Behind each wheel of an off-road robot, a reinforcing piece must stiffen the 2 mm steel side wall and hold the wheel's bearing housing. Taking the axle as datum, the floor lies 48.5 mm below, a cross member 73.3 mm to one side and the end wall 73.5 mm to the other; all of them are welded steel and should share the load. The housing bolts on from outside through the wall: it has an 82 mm spigot to be centred, a flange 10 mm thick that reaches 49 mm above and below the axle, and six M8 × 20 screws on a 110 mm circle at 0, 40, 140, 180, 220 and 320° from horizontal. A gearbox 80 mm across passes through with it. The joint sees 156 N m of tilt and 100 N m of drive torque. We need 400 a year.

In the 2 mm wall alone an M8 screw would find 1.6 turns of thread. An 8 mm S355 plate gives 6.4 turns, and is just what the screw has left after 10 mm of flange and 2 mm of wall.

If the top two screws alone hold the tilt over the flange's lower edge, 84 mm away, each pulls 156 / (2 × 0.084) = 0.93 kN, which is light for M8.

The plate is 146.6 mm long, so it reaches from the cross member to within 0.2 mm of the end wall and can be welded to both. It is 96.6 mm high and stops 0.2 mm above the floor. It is symmetrical, so one piece fits all four wheels either way round.

The 82.5 mm bore centres the spigot and lets the gearbox through. The outline and bore are laser-cut. The six threads are drilled and tapped after welding, so that heat can't pull them out of place.

CAD program (FreeCAD, mm):

```python
"""Doubler. Leads a wheel's load into the wall, the end wall, the floor and the cross member."""

import math
import FreeCAD as App
import Part
from FreeCAD import Vector

THIN = 1.5
DOUBLER_T = 8
WELD_GAP = 0.2
WHEELBASE = 570
TYRE_R = 160
HULL_Y = 360
HULL_Z = 110
CROSS_Y = WHEELBASE - HULL_Y + THIN + WELD_GAP
DOUBLER_BORE = 82.5
HOUSING_PCD = 110
HOUSING_ANGLES = (0, 40, 140, 180, 220, 320)


def sin(degrees):
    return math.sin(math.radians(degrees))


def cos(degrees):
    return math.cos(math.radians(degrees))


def circle_of(pcd, angles=(45, 135, 225, 315)):
    return [(pcd / 2 * cos(a), pcd / 2 * sin(a)) for a in angles]


FLOOR_Z = HULL_Z + THIN

length = WHEELBASE - 2 * CROSS_Y
width = 2 * (TYRE_R - FLOOR_Z - WELD_GAP)

doubler = Part.makeBox(length, width, DOUBLER_T, Vector(-length / 2, -width / 2, 0))
corners = [e for e in doubler.Edges if e.BoundBox.ZLength > DOUBLER_T / 2]
doubler = doubler.makeFillet(8, corners)

holes = [Part.makeCylinder(DOUBLER_BORE / 2, DOUBLER_T + 2, Vector(0, 0, -1))]
for x, y in circle_of(HOUSING_PCD, HOUSING_ANGLES):
    holes.append(Part.makeCylinder(4, DOUBLER_T + 2, Vector(x, y, -1)))  # M8
doubler = doubler.cut(holes)

result = doubler
Part.show(result)
```
